- Spans two rails under a drone and carries the rubber mounts on which a camera plate stands.
- Datum: midway between the rails, x across, y along them.
- Rail clamps: M3 screws from above at (±79, ±32).
- Rubber mounts: 12 mm diameter, standing on top, M3 screws from below at (±50, ±32).
- Four hexagonal posts, 7 mm across flats, hang from the camera plate at (±50, ±50). They pass down beside this piece and swing a few millimetres, so they must not touch it.
- Load: 30 N shared by the mounts; 14 times that in a hard landing, with no lasting bend.
- Weather and stone chips; 100 a year.
- Every gram counts against payload.

Loads enter 29 mm inboard of the clamps, so two flat bars across the rails do the work. Each is 16 mm wide and 167 long, on the lines y = ±32. Strips 8 mm wide join them into a frame, and the open middle saves weight.

A mount carries 7.5 N at rest and 105 N in a hard landing, which bends the bar with 105 × 29 = 3,050 N mm. At the screw hole 12.6 mm of width remains. With 2.28 mm sheet the section modulus is 10.9 mm³ and the stress 280 MPa. 6061-T6 would be at its yield, so the sheet is 7075-T6, with about 500.

The bars end at y = ±40. The posts' nearest corners are at about 46, which leaves them 6 mm to swing.

All holes are 3.4 mm for M3. The piece is flat, so laser cutting makes it complete, with 8 mm radii in the inner corners where cracks would start. It is then tumbled and anodised.

CAD program (CadQuery, mm):

```python
"""Payload carrier."""

import cadquery as cq

M3_CLEAR = 3.4
SHEET_T = 2.28
RAIL_X = 91
RAIL_CLAMP_PITCH = 64
RAIL_SCREW_IN = 12
PAYLOAD_SIZE = 114
PAYLOAD_HOLES = 100
CARRIER_BAR = 16


def corners(x, y, middle=0):
    return [(i * x / 2, middle + j * y / 2) for j in (-1, 1) for i in (-1, 1)]


reach = 2 * (RAIL_X - RAIL_SCREW_IN)

bars = (
    cq.Workplane("XY")
    .pushPoints([(0, -RAIL_CLAMP_PITCH / 2), (0, RAIL_CLAMP_PITCH / 2)])
    .rect(reach + 9, CARRIER_BAR)
    .extrude(SHEET_T)
    .edges("|Z")
    .fillet(4)
)
window = (
    cq.Workplane("XY")
    .rect(PAYLOAD_HOLES - CARRIER_BAR / 2, RAIL_CLAMP_PITCH - CARRIER_BAR)
    .extrude(SHEET_T)
    .edges("|Z")
    .fillet(8)
)
carrier = (
    cq.Workplane("XY")
    .rect(PAYLOAD_HOLES + CARRIER_BAR / 2, RAIL_CLAMP_PITCH)
    .extrude(SHEET_T)
    .union(bars)
    .edges("|Z")
    .filter(lambda e: abs(e.Center().x) < PAYLOAD_SIZE / 2)
    .fillet(8)
    .cut(window)
    .faces(">Z")
    .workplane(origin=(0, 0, SHEET_T))
    .pushPoints(corners(reach, RAIL_CLAMP_PITCH) + corners(PAYLOAD_HOLES, RAIL_CLAMP_PITCH))
    .hole(M3_CLEAR)
)

result = carrier
```
